- Bearing for one side of a heavy instrument lid that swings 31.5° in daily use and 90° for service.
- Sits in a 10 mm reamed hole in a 3 mm steel bracket, and must stay there without a fastener.
- A steel hinge pin turns in it. The journal is 7.92 mm in diameter and 4.2 mm long, between the lid's ear and the pin's head.
- From the bracket's inner face, the ear is 1 mm away. The pin's head is 0.2 mm beyond the outer face. The ear must not rub on the bracket's paint, and the lid should have little side play.
- Load: a counterbalance spring pushes the lid up with 238 N, close to one hinge. Take all of it on one bush.
- No lubrication in service; room temperature or somewhat warmer.
- Two per instrument at 1,500 instruments a year: 3,000.

Slow swings under load without oil suit phosphor bronze against a steel pin. The bush is turned from bar, then reamed to 8 mm. Its wall is only 1 mm thick, so pressing it into the bracket closes the bore by almost the whole 0.04 mm of interference. That leaves the 7.92 mm journal about 0.04 mm of play, enough to turn freely.

The body is 10.04 mm in a 10 mm hole, so the 0.04 mm press holds it. It is 3 mm long and ends flush with the bracket's outer face, clear of the pin's head.

A 12 mm flange, 0.9 mm thick, fills most of the 1 mm between bracket and ear. The ear then meets bronze after 0.1 mm and never reaches the paint. With a flange on each side, the lid can shift only 0.2 mm in all.

The bore runs through the flange too, so 3.9 mm carries the load: 238 / (8 × 3.9) = 7.6 MPa, which is light for bronze.

CAD program (OpenSCAD, mm):

```openscad
// Hinge bush. z = 0 is the flange's face toward the ear; the bracket's inner face lies at z = 0.9.

$fn = 96;
eps = 0.01;

BUSH_D = 10;
TIGHT = 0.04;  // interference of press fits

// [d, length] of each step, from the bottom up
steps = [[12, 0.9], [BUSH_D + TIGHT, 3]];
hole_d = 8;
end_break = 0.2;  // the chamfer on an end

r0 = steps[0][0] / 2;
r1 = steps[1][0] / 2;
shoulder = steps[0][1];
z = shoulder + steps[1][1];

difference() {
    rotate_extrude()
        polygon([
            [0, 0],
            [r0 - end_break, 0],
            [r0, end_break],
            [r0, shoulder],
            [r1, shoulder],
            [r1, z - end_break],
            [r1 - end_break, z],
            [0, z]
        ]);

    translate([0, 0, -eps])
        cylinder(d = hole_d, h = z + 2 * eps);
}
```
